- Job: prop one wing of a tine's digging plate from the side of the arm.
- Datum: the flat's start, and the arm's middle plane. The flat's outer face is the seat.
- The arm's side wall stands on the seat, outer face 142 mm from the middle. From 176 mm along, it turns inward by 9°. It is 176 mm high at 160 mm along, and lower toward the point.
- The wing's free edge is 555 mm from the middle at 160 mm along, and comes closer by 0.68 mm for each millimetre toward the point.
- A curved part of the digging plate begins at 0.
- Load: half a tine's goods, 7.1 kN, spread on the wing.
- It digs through chips and waste, so nothing may hook or lodge.
- 100 a year, for the right-hand side.

A flat rib would prop the wing along one line and catch rubbish. A folded plate makes a hollow, sloping brace that sheds it and holds the wing along two lines. Being closed against wall and wing, it is stiff in 6 mm S355, laser cut with one fold.

The ridge starts 178 mm above the seat at the arm's wall, 160 mm along, and falls 24° outward. This is the fold's sharp inner corner: rounded, the inner face comes up to 175 mm, just within the wall's edge. The plate is cut off 515 mm from the middle, where its top is only about 14 mm above the seat, so the step that is left is low.

At the ridge, the cut is 40 mm short of the wing's edge. But the foot toward the point ends 189 mm along, where the wing's edge is only 535 mm from the middle. That leaves 20 mm for a fillet weld, and the plate's upper corner ends 17 mm short of the edge. A ridge that falls 23° and is cut off at 535 mm has as low a step, but leaves only 1.5 mm for the weld, and its upper corner overhangs the edge by 2 mm, where rubbish can hook.

The flanks are unequal. One drops at 42° from the ridge's normal toward the curve, the other at 69.5° toward the point, which gives a long, shallow face in the digging direction. The foot starts 15 mm along, clear of the curve. The fold has a 16 mm inside radius.

CAD program (FreeCAD, mm):

```python
"""Lower gusset right.

Drawn in its place on the tine, not from the flat's start: the origin is on the tine's hinge, in the arm's middle plane.
X points outward from the grab's centre line, Y up, and Z across the arm, with the right side at -Z.
An edge is an (angle, offset) pair: the direction of its normal, and its distance from the origin.
The seat is the edge TIP. It faces down and outward, and the flat starts at TIP_START along it.
"""

import math
import FreeCAD as App
import Part
from FreeCAD import Vector

HINGE_R = 370
BELLY = 1232  # widest place of the bowl, under the hinge
BOX_IN, SIDE_T = 130, 12
BOX_OUT = BOX_IN + SIDE_T
TAPER_AT = 176
TAPER = 9
SHELL_REACH = 1505
SHELL_R = 960
TIP_SEAM = 54
TIP_R = 850
TIP_SLOPE = 21.5
GUSSET_T, GUSSET_R = 6, 16
LOW_AT, LOW_RISE, LOW_SLOPE, LOW_FLANKS, LOW_END, LOW_SPAN = 160, 178, 24, (42, 69.5), 515, (15, 670)  # the foot ends 20 short of the wing's edge


def way(angle):
    return Vector(math.cos(math.radians(angle)), math.sin(math.radians(angle)), 0)


def cos(angle):
    return math.cos(math.radians(angle))


def tan(angle):
    return math.tan(math.radians(angle))


def line(angle, through, beyond=0):
    return angle, through.dot(way(angle)) + beyond


def on(edge, along=0, off=0):
    """The point on an edge, so far clockwise from the foot of its normal and so far off it."""
    return way(edge[0]) * (edge[1] + off) + way(edge[0] - 90) * along


def station(edge, point):
    return point.dot(way(edge[0] - 90))


SHELL_C = Vector(SHELL_REACH - HINGE_R - SHELL_R, -BELLY, 0)
TIP_C = SHELL_C + way(-TIP_SEAM) * (SHELL_R - TIP_R)
TIP = line(TIP_SLOPE - 90, TIP_C, TIP_R)
TIP_START = station(TIP, TIP_C)
FOLD = (TIP[0] - 90, TIP_START + TAPER_AT)
WIDE, MARGIN = 2400, 300  # more than any plate's width; how far a trimming outline overshoots


def beside_arm(seat, end, span):
    """The room for the gusset: on the flat, outside the left side plate's outer face."""
    knee = FOLD[1] + SIDE_T * tan(TAPER / 2)
    plan = [
        (span[0], BOX_OUT),
        (knee, BOX_OUT),
        (span[1], BOX_OUT - (span[1] - knee) * tan(TAPER)),
        (span[1], end),
        (span[0], end),
    ]
    points = [on(seat, s) + Vector(0, 0, z) for s, z in plan]
    return Part.Face(Part.makePolygon(points + points[:1])).extrude(way(seat[0]) * MARGIN)


def flank(section, room, foot, normal, down):
    """A flat side of the gusset, its edges square to the sheet as the laser leaves them."""
    low, high = Vector(0, 0, -WIDE), Vector(0, 0, WIDE)
    far = foot + down * WIDE
    face = Part.Face(Part.makePolygon([foot + low, far + low, far + high, foot + high, foot + low]))
    face.Placement = section
    skin = face.common(room).Faces[0]
    return skin.extrude(section.Rotation.multVec(normal) * GUSSET_T)


def bend(section, centre, start, end, slope, length):
    """The rounded ridge. Its end faces stand square to the sheet along the cuts in the hollow face."""
    middle, half = (start + end) / 2, (end - start) / 2
    inner = [centre + way(a) * GUSSET_R for a in (start, middle, end)]
    outer = [centre + way(a) * (GUSSET_R + GUSSET_T) for a in (start, middle, end)]
    profile = Part.Wire([
        Part.Arc(*inner).toShape(),
        Part.LineSegment(inner[2], outer[2]).toShape(),
        Part.Arc(*reversed(outer)).toShape(),
        Part.LineSegment(outer[0], inner[0]).toShape(),
    ])
    ring = Part.Face(profile)
    ring.translate(Vector(0, 0, -MARGIN))
    ring = ring.extrude(Vector(0, 0, length + 2 * MARGIN))

    # the end face is ruled along the radii, and overshoots the sheet on all sides
    half += 5
    poles = []
    for a, reach in ((middle - half, 1), (middle, 1 / cos(half)), (middle + half, 1)):
        height = -(centre + way(a) * reach * GUSSET_R).y * tan(slope)
        poles.append([centre + way(a) * reach * r + Vector(0, 0, height) for r in (GUSSET_R / 2, GUSSET_R * 2)])
    weights = [[1.0, 1.0], [cos(half), cos(half)], [1.0, 1.0]]
    cut = Part.BSplineSurface()
    cut.buildFromPolesMultsKnots(poles, [3, 3], [2, 2], [0.0, 1.0], [0.0, 1.0], False, False, 2, 1, weights)
    piece = ring.common(cut.toShape().extrude(Vector(0, 0, length))).Solids[0]
    return piece.transformed(section.toMatrix())


def gusset(seat, along, rise, slope, flanks, end, span):
    """A folded pyramid that leans on the arm's left wall and runs out on the digging plate's flat. The right one is its mirror image."""
    up, ahead = way(seat[0]), way(seat[0] - 90)
    ridge = Vector(0, 0, 1) * way(slope).x - up * way(slope).y
    section = App.Placement(
        on(seat, along, rise) + Vector(0, 0, BOX_OUT),
        App.Rotation(ahead, ridge.cross(ahead), ridge, "ZXY"),
    )
    room = beside_arm(seat, end, span)

    # directions of the flanks' normals in the section
    first, last = flanks[1], 180 - flanks[0]
    centre = way((first + last) / 2) * (-GUSSET_R / cos((last - first) / 2))
    near = flank(section, room, centre + way(last) * GUSSET_R, way(last), way(last + 90))
    far = flank(section, room, centre + way(first) * GUSSET_R, way(first), way(first - 90))
    fold = bend(section, centre, first, last, slope, (end - BOX_OUT) / cos(slope))
    return near.fuse([fold, far]).removeSplitter()


def make_lower_gusset_left():
    return gusset(TIP, TIP_START + LOW_AT, LOW_RISE, LOW_SLOPE, LOW_FLANKS, LOW_END, [TIP_START + s for s in LOW_SPAN])


result = make_lower_gusset_left().mirror(Vector(0, 0, 0), Vector(0, 0, 1))
Part.show(result)
```
